A service robot's wheel motor has a fixed axle, 16 mm in diameter with two level flats 14 mm apart, reaching 35 mm inward from its shoulder. A carrier block, 32 mm long along the axle, grips it from above; this part closes the grip from below and must keep the axle from turning under 13 N m. Measured from the axle's centre line, the block's underside lies 0.5 mm up and its seat on the upper flat 7 mm up. The block has four M6 threads, 8 mm either way along the axle from its own middle and 16 mm either way across, tightened to 6 N m. The assembly moves up and down through a slot 52 mm wide across the axle. We need 400 a year.

The flats must carry the torque, so the screw force has to land on them and nowhere else. The cap is a 32 × 48 × 20 mm block with its top 0.5 mm below the axle's centre. That leaves 1 mm to the carrier, and the gap never closes before the axle is gripped. A groove 16.1 mm wide and 6.5 mm deep takes the axle, and its floor presses on the lower flat.

At 6 N m an M6 screw pulls about 5 kN, so four give 20 kN. On flats 7.7 mm wide the contact stays closed up to 20 kN × 2.6 mm, about 50 N m.

The groove leaves 13.5 mm of metal. Bent between the screw rows, it sees 141 N m / 972 mm³ = 145 MPa, about half the yield of 6061-T6. The 48 mm length leaves 2 mm at each side of the slot.

It is sawn from flat bar, then grooved and drilled with four 6.6 mm holes in one set-up, so groove and holes agree.

The model, in CadQuery:

```python
"""Axle cap."""

import cadquery as cq

SIDES = (-1, 1)


def corners(x, y, about=(0, 0)):
    return [(about[0] + a * x, about[1] + b * y) for a in SIDES for b in SIDES]


CLEAR = {3: 3.4, 4: 4.5, 5: 5.5, 6: 6.6, 8: 9}  # clearance holes
AXLE_FLATS = 14
CARRIER_W = 32
CLAMP_L, CLAMP_GAP, CAP_T, AXLE_SEAT = 48, 1, 20, 16.1
CLAMP_BOLTS = corners(8, 16)

cap = (
    cq.Workplane("XY", origin=(0, 0, -CLAMP_GAP / 2))
    .rect(CARRIER_W, CLAMP_L)
    .extrude(-CAP_T)
    .cut(cq.Workplane("XY").box(CARRIER_W, AXLE_SEAT, AXLE_FLATS))
    .pushPoints(CLAMP_BOLTS)
    .hole(CLEAR[6])
)

result = cap
```
